A small servo releases rubber bands from a toy turret, one per turn, through this worm. The worm also has to hold the bands' pull while the servo is off.

- It sits on a 4.75 mm cross axle, with arms 1.84 mm thick, that the servo turns.
- Along the axle there is 16.1 mm between a bush in front and a bearing block behind. The bush and the axle can move another 0.1 mm forward.
- The block's bore opens to 5.2 mm diameter; its face outside that takes the thrust.
- Mating gear: acetal, 24 straight teeth 3.8 mm wide, module 1, tip radius 12.7 mm, root radius 10.75 mm. Its axis crosses 16 mm above, 4 mm behind the middle of that space.
- Thrust: up to 15 N, toward the block.
- The servo gives 0.013 N·m continuously, so friction in the thrust face counts.
- Right-handed; greased once at assembly.
- 5,000 a year.

The servo must free one band per turn, so the worm has a single start with a 3.14 mm lead. On a 4 mm pitch radius the lead angle is 7.1°. The thread alone then holds from a friction of about 0.12, but for two short steep places in each turn (see below), and the thrust face helps.

PA6 runs well against the acetal gear. The worm is injection moulded, parted along its axis, which avoids an unscrewing mould. A plain thread would catch in such a mould: within 1.4 mm of the parting line its lead leaves the flanks up to 0.1 mm undercut. So up to 2.7 mm from the line the groove is widened, by at most 0.11 mm a flank, until its flanks run straight with the pull. Filling them out instead would leave a step of up to 0.1 mm at the line, which could catch on the end of a gear tooth.

The straight flanks make the gear move less evenly. Twice a turn it nearly stands still, after some 25° in which it moves up to twice as fast. In those 25° the thread and the thrust face together need a friction of up to about 0.14 to hold. With less, the worm slips on by at most 25° and then stands; a band that was about to go may then fly late.

The thread's tip radius is 4.9 mm and its root 3.1 mm, leaving 0.35 and 0.2 mm to the gear. The root can't go much deeper, because the cross hole already reaches 2.5 mm. A thinned thread gives 0.45 mm of play, so a moulded pair doesn't bind.

The length is 16 mm, which leaves 0.1 mm. PA6 grows by about as much here as it takes up the air's damp; the bush then gives way forward, so the worm still turns. At each end a collar 6 mm across and 0.3 mm high carries the thrust on a narrow ring close to the axle, where friction has a short lever. With a collar at both ends the worm fits either way round.

The part in build123d (millimetres):

```python
"""Worm. Single start, module 1, right-handed. The origin is its middle; z points forward along the axle, x up to the gear.
A groove lies on +x 4 mm behind the middle, under the gear's axis. The mould parts on x = 0 and opens along x."""

import math
from build123d import *

GRID = 8
DRAFT = 0.6
SOCKET_D, SOCKET_FREE, SOCKET_ARM = 4.67, 4.85, 1.88  # a cross hole is 0.08 tight over one arm and free over the other, so its wall springs oval (9 to 18 MPa)
WORM_LONG, WORM_PITCH_R, WORM_TIP, WORM_ROOT, WORM_PLAY = 16, 4, 4.9, 3.1, 0.45
THRUST_D, THRUST_LONG = 6, 0.3  # the worm's end collars
RIGHT = (1, 0, 0)
DOWN = (0, 0, -1)
ON_FLOOR = (Align.CENTER, Align.CENTER, Align.MIN)


def slope(height, degrees=DRAFT):
    return height * math.tan(math.radians(degrees))


def cross(across, arm, other=None):
    """Section of a cross axle or a cross hole; other: the size over the arm along y, if it differs."""
    with BuildSketch() as section:
        for size, turn in ((across, 0), (other or across, 90)):
            with BuildSketch(mode=Mode.PRIVATE) as strip:
                Circle(size / 2)
                Rectangle(size + 1, arm, rotation=turn, mode=Mode.INTERSECT)
            add(strip.sketch)
    return section.sketch


def cross_socket(deep):
    """The room of a cross hole from z = 0 up: a lead-in at its mouth, draft to its far end, and two straight lands that grip."""
    with BuildPart() as lands:
        with BuildSketch(Plane.XZ):
            Polygon((SOCKET_D / 2 + 0.3, -0.1), (SOCKET_D, -0.1), (SOCKET_D, deep + 1), (SOCKET_D / 2, deep + 1), (SOCKET_D / 2, 0.5), align=None)
        revolve(axis=Axis.Z)
        Box(2 * SOCKET_D, SOCKET_ARM + 0.7, 4 * deep, mode=Mode.INTERSECT)
    with BuildPart() as room:
        extrude(cross(SOCKET_FREE + 2 * slope(deep), SOCKET_ARM + 2 * slope(deep)), amount=deep, taper=DRAFT)
        add(lands.part, mode=Mode.SUBTRACT)
        Cone(1.9, 1.2, 0.5, align=ON_FLOOR)
    return room.part


lead, start = math.pi, -GRID / 2 - 2 * math.pi
width = lambda r: lead / 4 + WORM_PLAY / 2 + slope(r - WORM_PITCH_R, 20)
out = WORM_TIP + 0.2
with BuildPart() as turn:
    with BuildSketch(Plane.XZ):
        Polygon((WORM_ROOT, -width(WORM_ROOT)), (out, -width(out)), (out, width(out)), (WORM_ROOT, width(WORM_ROOT)), align=None)
    with BuildLine():
        Helix(lead, lead, WORM_PITCH_R)
    sweep(is_frenet=True)
foot = WORM_ROOT / 2
with BuildPart() as relief:  # the groove's section at the parting line, run straight along the mould's pull; 0.02 under the root, so that no faces coincide
    with BuildSketch(Plane.XZ):
        Polygon((foot, -width(foot)), (out, -width(out)), (out, width(out)), (foot, width(foot)), align=None)
    extrude(amount=out, both=True)
    Cylinder(WORM_ROOT - 0.02, GRID, rotation=(0, 0, 180), mode=Mode.SUBTRACT)
with BuildPart() as worm:
    with Locations(Rot(0, 0, 45)):
        Cylinder(WORM_TIP, WORM_LONG - 2 * THRUST_LONG)
    chamfer(worm.edges().filter_by(GeomType.CIRCLE), 1.1)
    for k in range(7):
        with Locations((0, 0, start + k * lead)):
            add(turn.part, mode=Mode.SUBTRACT)
    for angle in range(90, 7 * 360, 180):  # wherever the groove crosses the parting line
        with Locations(Pos(0, 0, start + angle / 360 * lead) * Rot(0, 0, angle)):
            add(relief.part, mode=Mode.SUBTRACT)
    Cylinder(THRUST_D / 2, WORM_LONG)
    with Locations(Plane.XY.offset(-WORM_LONG / 2), Plane((0, 0, WORM_LONG / 2), RIGHT, DOWN)):
        add(cross_socket(WORM_LONG / 2), mode=Mode.SUBTRACT)

result = worm.part
```
